What it does: joins the rear of a linear drive to its pivot, through a load cell that measures the push.
- Datum: pivot axis, distances forward along the drive in mm.
- Pivot pin: 3 mm, fixed in a fork 7.6 wide whose floor lies 4 from the axis, alongside the drive. The drive rises from that floor toward the front, by 6.5 to 9.2 degrees as it works.
- Load cell: its rear face is at 4.5, and from it an M2.5 stud 2.6 long points back toward the pivot. The cell must sit square on the eye. Its front stud turns in a plain hole in the drive until a nut locks it.
- Force up to 70 N along the drive; the pivot turns a few degrees back and forth.
- The whole drive hangs on a person's arm, so grams count.
- 250 a year, indoors.

A round bar is the simplest eye: turn it, tap the end, ream one hole across. At 7 mm diameter it has 0.3 of play on each side in the fork. The drive's lean brings the eye's rear edge nearest to the floor: at 9.2 degrees it reaches 3.5 cos 9.2° + 2.3 sin 9.2° = 3.8 of the 4, so it clears by only 0.2.

The front face is turned in the same chucking as the thread, so the cell seats square. The stud ends 1.9 from the pivot axis, about 0.4 short of the pin's hole, so it never rubs on the pin. Behind the pin the eye runs on to 3.3, which leaves 1.8 of metal, and the edge there is chamfered by 1.

Beside the 3.05 hole some 18 mm² remain, so 70 N makes only 4 MPa. Strength isn't the question; a short M2.5 thread is, and 7075 holds it better than softer aluminium at a third of steel's weight. Anodising gives the pin a hard surface to turn on.

The model, in build123d:

```python
"""Rear eye. It is screwed tight on the load cell's rear stud, and turns with the cell until that is locked."""

from build123d import *

pin_d = 3
run_hole = pin_d + 0.05
rear_eye_d, rear_eye_end = 7, 4.5
cell_stud = 2.5
eye_nose = 3.3


def drilled(start, way, d, depth):
    return Solid.make_cylinder(d / 2, depth, Plane(start, z_dir=way))


def turned(*profile):
    """A piece of revolution about Z through (diameter, z)."""
    with BuildPart() as piece:
        with BuildSketch(Plane.XZ):
            Polygon(*[(d / 2, z) for d, z in profile])
        revolve(axis=Axis.Z)
    return piece.part


rear_eye_profile = [(0, -eye_nose), (rear_eye_d - 2, -eye_nose), (rear_eye_d, 1 - eye_nose), (rear_eye_d, rear_eye_end - 0.3), (rear_eye_d - 0.6, rear_eye_end), (0, rear_eye_end)]

with BuildPart() as eye:
    add(turned(*rear_eye_profile))
    add(drilled((0, -rear_eye_d, 0), (0, 1, 0), run_hole, 2 * rear_eye_d), mode=Mode.SUBTRACT)
    add(drilled((0, 0, 0), (0, 0, 1), cell_stud, rear_eye_end), mode=Mode.SUBTRACT)

result = eye.part
```
